- Two of these join a mounted plough's frame to the cross bar that carries its lower hitch pins.
- Datum: the bar's axis. The bar is 45 mm in diameter and runs through both plates.
- Plough head beam: hollow section, 80 mm fore and aft and 100 mm high. Its centre is 60 mm behind and 148 mm above the datum. One plate goes on each open end.
- Plough side beam: hollow section, 80 mm square, welded to the back of the head beam at mid-height. Its left face starts 1.4 mm inside the head beam's left end and slants 10 degrees away from the plate as it runs back.
- The beam ends are 315 mm right and 170 mm left of the tractor's middle, so the left plate takes the larger share.
- Load on that plate: 4.1 kN rearward and 2.9 kN downward at the bar, plus 1 kN sideways.
- Outdoors, with soil and knocks.
- 200 a year.

The beam's open ends need closing anyway, so the plate does both jobs. It is 12 mm S355, laser-cut, welded on and painted with the plough frame.

Its upper part stands out from the beam's outline by 4 mm above, 6 mm behind and at least 8 mm ahead, and it runs on below. That ledge takes a fillet weld all round, but for one stretch on the left plate. From there it narrows down to a 45.2 mm hole for the bar, with at least 11 mm of metal round it.

The stretch left out is behind the head beam, where the side beam leaves a slot too narrow to weld in. There the weld joins the plate's rear edge to the side beam's left face instead. The gap at that edge is 2.4 mm, so this weld has a leg of 6.5 mm, against 4 mm elsewhere.

Just under the beam the plate is 124 mm wide. The rearward and downward loads bend it there by about 0.53 kN m, only 17 MPa. The sideways load decides the thickness: 1 kN at 98 mm gives 33 MPa in 12 mm plate, and 6 mm would see four times that. Corners are rounded 8 to 25 mm.

The model, in CadQuery:

```python
"""Hitch plate."""

import cadquery as cq

PLATE_T = 12
HITCH = (-980, 367)
PLOUGH_Z = 515
HEAD_X = -1040

x, z = HEAD_X - HITCH[0], PLOUGH_Z - HITCH[1]

# corners (x, y, own radius)
corners = [(-22, -42, 25), (52, -20, 25), (x + 48, z + 54, 8), (x - 46, z + 54, 8), (x - 46, z - 54, 20)]

result = cq.Workplane("XY").polyline([c[:2] for c in corners]).close().extrude(PLATE_T)
for cx, cy, r in corners:
    result = result.edges(cq.selectors.NearestToPointSelector((cx, cy, PLATE_T / 2))).fillet(r)

result = result.faces(">Z").workplane(origin=(0, 0, 0)).hole(45.2)
```
